Hot refrigerant gives up its heat through the painted steel walls of a chest freezer, from a tube taped to their inside. This part is the last run of that tube, where the gas has mostly turned liquid.

Positions in mm from the cabinet's centre (x right, y back) and from the floor:

- Walls: 1,329 × 609 inside.
- The previous length, with a bore of 5.15, laps 10 over this one's start on the front wall, at x 127, height 401.
- The cabinet's bottom has flanges up to height 279 at the right end.
- The run leaves through a grommet at (628, -70), height 265.
- It ends 10 deep in a drier with a 5.1 bore, whose mouth faces up at height 195.
- Liquid must not collect on the way.
- Design pressure 20 bar; foamed in for life.
- 100,000 a year, from stock up to 6 m.

Both joints fit a 5 mm tube. With a 0.7 mm wall, 20 bar causes only 2 × 5 / (2 × 0.7) = 7 MPa, so zinc-coated steel is strong enough and cheaper than copper.

The run never rises, so liquid drains towards the drier. It drops 22.5 mm along each full wall, passes once round the cabinet and returns along the front to the right wall at height 302.5. That leaves 21 mm above the bottom's flanges for tape.

There it turns 34 mm inwards, away from the wall, and goes straight down through the grommet to height 185, which is 10 mm inside the drier.

All bends have a centreline radius of 25 mm, five diameters, which the tube takes without flattening. The whole run is about 4.7 m, one piece of stock, so it has no joint of its own.

The part in OpenSCAD (millimetres):

```openscad
// Condenser bottom.

$fn = 96;

X = 665;  // half the length
Y = 305;  // half the depth
SHEET = 0.5;
CONDENSER_D = 5;
CONDENSER_WALL = 0.7;
SOCKET = 10;  // lap of a brazed joint
CONDENSER_CUTS = [7, 13];
CONDENSER_MIDDLE = [6.35, 0.6];
WARM_X = 628;
LIQUID_Y = -70;
WARM_Z = 185;

function unit(v) = v / norm(v);

// Stations, each a point and a direction, round the corner b between a and c
function bend(a, b, c, radius) =
    let (
        u = unit(b - a),
        v = unit(c - b),
        turn = acos(u * v),
        inward = unit(v - u * (u * v)),
        from = b - u * radius * tan(turn / 2),
        steps = ceil($fn * turn / 360)
    )
    [for (i = [0:steps])
        let (s = turn * i / steps)
        [from + radius * (sin(s) * u + (1 - cos(s)) * inward), cos(s) * u + sin(s) * inward]];

// Normals along the path, carried from station to station without twist
function normals(path, n, i = 0) =
    i == len(path) - 1 ? [n] :
    let (t = path[i][1], next = path[i + 1][1])
    concat([n], normals(path, n - (t + next) * (n * next) / (1 + t * next), i + 1));

// The first length must not be vertical
module tube(corners, radius, d, wall) {
    last = len(corners) - 1;
    path = concat(
        [[corners[0], unit(corners[1] - corners[0])]],
        [for (k = [1:last - 1])
            each bend(corners[k - 1], corners[k], corners[k + 1], radius)],
        [[corners[last], unit(corners[last] - corners[last - 1])]]
    );
    ns = normals(path, unit(cross(path[0][1], [0, 0, 1])));
    m = len(path);
    rows = 2 * m;

    // Rings run down the outside and back up the bore
    points = [for (i = [0:rows - 1])
        let (
            k = i < m ? i : rows - 1 - i,
            r = i < m ? d / 2 : d / 2 - wall,
            n = ns[k],
            side = cross(path[k][1], n)
        )
        for (j = [0:$fn - 1])
            let (q = 360 * j / $fn)
            path[k][0] + r * (cos(q) * n + sin(q) * side)];

    faces = [for (i = [0:rows - 1], j = [0:$fn - 1])
        let (
            row = i * $fn,
            next_row = (i + 1) % rows * $fn,
            next_j = (j + 1) % $fn
        )
        each [
            [row + j, next_row + j, next_row + next_j],
            [row + j, next_row + next_j, row + next_j]
        ]];

    polyhedron(points = points, faces = faces, convexity = 10);
}

// Corners of a coil on walls at a and b, after an inlet of three corners; its thick middle length stands further off.
function spiral(a, b, top, pitch, turns, cuts, thin, thick) =
    let (signs = [[1, -1], [-1, -1], [-1, 1], [1, 1]])
    [for (k = [0:4 * turns - 1])
        let (
            s = signs[k % 4],
            off = (cuts[0] <= k + 3 && k + 3 <= cuts[1] + 1 ? thick : thin) / 2
        )
        [s[0] * (a + off), s[1] * (b + off), top - k * pitch / 4]];

coil = [for (p = spiral(X - SHEET, Y - SHEET, 640, 90, 4, CONDENSER_CUTS, -CONDENSER_D, -CONDENSER_MIDDLE[0]))
    [p[0], -p[1], p[2]]];
x = coil[0][0];
low = coil[len(coil) - 1][2];
outlet = [[x, -130, low], [WARM_X, LIQUID_Y, low], [WARM_X, LIQUID_Y, WARM_Z]];

// The last length starts half a lap upstream of where it meets the middle one
leg = CONDENSER_CUTS[1] - 3;  // the coil comes after an inlet of three corners
a = coil[leg];
b = coil[leg + 1];
start = a + (b - a) * 0.6 - unit(b - a) * (SOCKET / 2);

tube(
    concat([start], [for (k = [leg + 1:len(coil) - 1]) coil[k]], outlet),
    25, CONDENSER_D, CONDENSER_WALL
);
```
